Design the second compound gear of a small servo. It turns on a fixed 1.0 mm steel pin directly above the motor, on a bridge that takes up some of its room. Heights are from the seat on which it runs, 2.0 across; all in mm.
- The bridge is 5.7 across with its top at -0.55. Its centre is 0.15 off the pin, toward the first gear.
- Driving pinion: plain PA6, module 0.25, 10 teeth, shift +0.4, teeth 0.07 module thicker than that shift gives, 3.23 across the tips, 6.0 away, with full teeth from -1.1 to 0.6. The hub below it ends at -1.1.
- Driven wheel: PBT-GF30, module 0.3, 31 teeth, shift -0.4, teeth 0.01 module thicker than that shift gives, 9.6 across the tips, on the same axis as that pinion, from 0.8 to 3.2, lowered in from above.
- Upper limit: a fixed face at 3.6.
- Torque at stall: 0.027 N m, reversing.
- Humid storage, grease, 300,000 pieces a year.

The bridge decides the shape. A flat wheel above it, 1.3 mm wide, would reach past the driving pinion's full teeth, so the wheel is cupped: a 6.5 mm recess, 0.5 mm deep, drops the rim around the bridge with 0.25 mm of clearance. The 1.3 mm wide rim then meshes fully, while a 0.8 mm web passes over the top.

The 6.0 mm centre distance gives 38 teeth on the wheel and 9 on the pinion. PA6-GF30, injection moulded, suits the pinion: at stall it carries up to 0.027 / 0.00135 = 20 N on small teeth. It also differs from both mating grades.

A small conical recess lets the gear stand on its seat. The 1.04 mm bore leaves about 0.58 mm of material under the pinion's roots. The pinion ends in a thrust ring with 0.2 mm of end play, and its teeth fall away there to lead the next wheel in. Three gate dimples sit in the underside of the web, on a radius of 2.3 mm, clear of the running face and with at least 0.5 mm of material around and above each. Under the rim, on a radius of 3.85 mm, they would come too near the teeth: one would reach 4.25 mm from the axis, in line with a tooth gap whose root lies at 4.29 mm, and the 0.04 mm skin between them would not mould soundly.

The model, in CadQuery:

```python
"""Second gear, drawn about its own axis, with the driving pinion toward -y.

z = 0 is the underside of the rim, 0.8 below the seat on which the gear runs.
BRIDGE_TOP, SEAT_C_TOP and UPPER_SEAT_Z are heights in the servo, where that seat lies at 20.55.
"""

from math import atan, cos, hypot, pi, radians, sin, sqrt, tan
import cadquery as cq

INNER_R = 0.3
SMALL_LEAD = 0.1
BRIDGE_TOP = 20.0
SEAT_C_D = 2.0
SEAT_C_TOP = 20.55
UPPER_SEAT_Z = 24.15
RUNNING_PLAY = 0.04  # on the diameter: the gear on its pin
UNIT_PLAY = 0.05
END_PLAY = 0.2  # over the gear, which stands on its seat


class Teeth:
    """Involute spur teeth. Shift, addendum and thicker, which shares the strength out between the gears of a pair, are in modules."""

    def __init__(self, module, count, shift, addendum, thicker=0.0):
        self.module = module
        self.count = count
        self.shift = shift
        self.addendum = addendum
        self.thicker = thicker

    @property
    def base_r(self):
        return self.module * self.count / 2 * cos(radians(PRESSURE_ANGLE))

    @property
    def tip_r(self):
        return self.module * (self.count / 2 + self.shift + self.addendum)

    @property
    def foot_r(self):
        """Where the flank ends and the round of the root begins."""
        return max(self.base_r, self.module * (self.count / 2 + self.shift - 1))

    @property
    def half_tooth(self):
        """Half the angle that a tooth takes up on the base circle."""
        pressure = radians(PRESSURE_ANGLE)
        return (pi / 2 + 2 * self.shift * tan(pressure) + self.thicker - BACKLASH) / self.count + tan(pressure) - pressure

    def roll(self, r):
        """The angle through which the involute has unwound at radius r."""
        return sqrt((r / self.base_r) ** 2 - 1)

    @property
    def root_r(self):
        """The bottom of the one arc that is tangent to both flanks of a gap."""
        foot = self.roll(self.foot_r)
        centre = foot + pi / self.count - self.half_tooth
        return self.base_r * (1 / cos(centre) - tan(centre) + foot)


PRESSURE_ANGLE, BACKLASH = 20, 0.03  # in modules, taken off each tooth; each pair together is thinner still, most of all where the plain nylon gear meshes
WHEEL_2 = Teeth(0.25, 38, -0.4, 0.85, -0.22)
PINION_2 = Teeth(0.3, 9, 0.4, 0.9, -0.1)
FACE_2 = 1.3
CASE_CLEAR = 0.25
GEAR_2_WEB = 0.8
GEAR_2_CUP_D = 6.5
GEAR_2_Z = BRIDGE_TOP + CASE_CLEAR + GEAR_2_WEB - FACE_2
GEAR_2_H = UPPER_SEAT_Z - END_PLAY - GEAR_2_Z
TOOTH_LEAD = 0.2  # the tooth ends of a pinion fall away from its thrust ring, and lead the next wheel in
GATES, DIMPLE_D, DIMPLE_DEPTH = 3, 0.8, 0.3  # a ring of dimples under each moulded gear takes the stubs of its gates
GEAR_2_GATE_R = 2.3
PIN_C_D = 1.0
FLANK_STEPS = 6


def polar(r, angle):
    return r * cos(angle), r * sin(angle)


def gear_outline(teeth, z, tooth_at=None, gap_at=None):
    """The outline of a spur gear at height z, with a tooth or a gap in the given direction."""
    step, foot, tip = 360 / teeth.count, teeth.roll(teeth.foot_r), teeth.roll(teeth.tip_r)

    def flank(roll, middle, side):
        return polar(teeth.base_r * hypot(1, roll), radians(middle) + side * (teeth.half_tooth - roll + atan(roll)))

    first = gap_at + step / 2 if tooth_at is None else tooth_at
    involute = [foot + (tip - foot) * sqrt(k / FLANK_STEPS) for k in range(FLANK_STEPS + 1)]
    outline = cq.Workplane("XY", origin=(0, 0, z)).moveTo(*flank(foot, first, -1))
    for k in range(teeth.count):
        middle = first + k * step
        outline = (
            outline.spline([flank(roll, middle, -1) for roll in involute[1:]], includeCurrent=True)
            .threePointArc(polar(teeth.tip_r, radians(middle)), flank(tip, middle, 1))
            .spline([flank(roll, middle, 1) for roll in involute[-2::-1]], includeCurrent=True)
            .threePointArc(polar(teeth.root_r, radians(middle + step / 2)), flank(foot, middle + step, -1))
        )
    return outline.close()


def moulded_pinion(teeth, foot, top, tooth_at):
    """A pinion that ends in a plain thrust ring, from which its teeth fall away."""
    ring_r, past_r = teeth.root_r - UNIT_PLAY, teeth.tip_r + UNIT_PLAY
    fall = (
        cq.Workplane("XZ")
        .polyline([(ring_r, top), (past_r, top - TOOTH_LEAD), (past_r, top)])
        .close()
        .revolve(360, (0, 0, 0), (0, 1, 0))
    )
    return gear_outline(teeth, foot, tooth_at=tooth_at).extrude(top - foot).cut(fall)


def gate_dimples(radius, z):
    dimple = cq.Solid.makeCone(DIMPLE_D / 2, DIMPLE_D / 2 - UNIT_PLAY, DIMPLE_DEPTH)
    return (
        cq.Workplane("XY", origin=(0, 0, z))
        .polarArray(radius, 90, 360, GATES)
        .eachpoint(lambda loc: dimple.moved(loc), True)
    )


web, thrust = FACE_2 - GEAR_2_WEB, SEAT_C_TOP - GEAR_2_Z
pin_r = (PIN_C_D + RUNNING_PLAY) / 2

# The wheel is cupped over the bridge, and stands on the pin's seat
bore = (
    cq.Workplane("XZ")
    .polyline([
        (0, 0),
        (GEAR_2_CUP_D / 2, 0),
        (GEAR_2_CUP_D / 2, web),
        (SEAT_C_D / 2 + INNER_R, web),
        (SEAT_C_D / 2 + SMALL_LEAD, thrust),
        (pin_r + SMALL_LEAD, thrust),
        (pin_r, thrust + SMALL_LEAD),
        (pin_r, GEAR_2_H),
        (0, GEAR_2_H),
    ])
    .close()
    .revolve(360, (0, 0, 0), (0, 1, 0))
)

gear = (
    gear_outline(WHEEL_2, 0, gap_at=-90)
    .extrude(FACE_2)
    .union(moulded_pinion(PINION_2, FACE_2, GEAR_2_H, -90))
    .cut(bore)
    # The gates lie under the web, as the rim has no room for them beside the tooth roots
    .cut(gate_dimples(GEAR_2_GATE_R, web))
)

result = gear
```
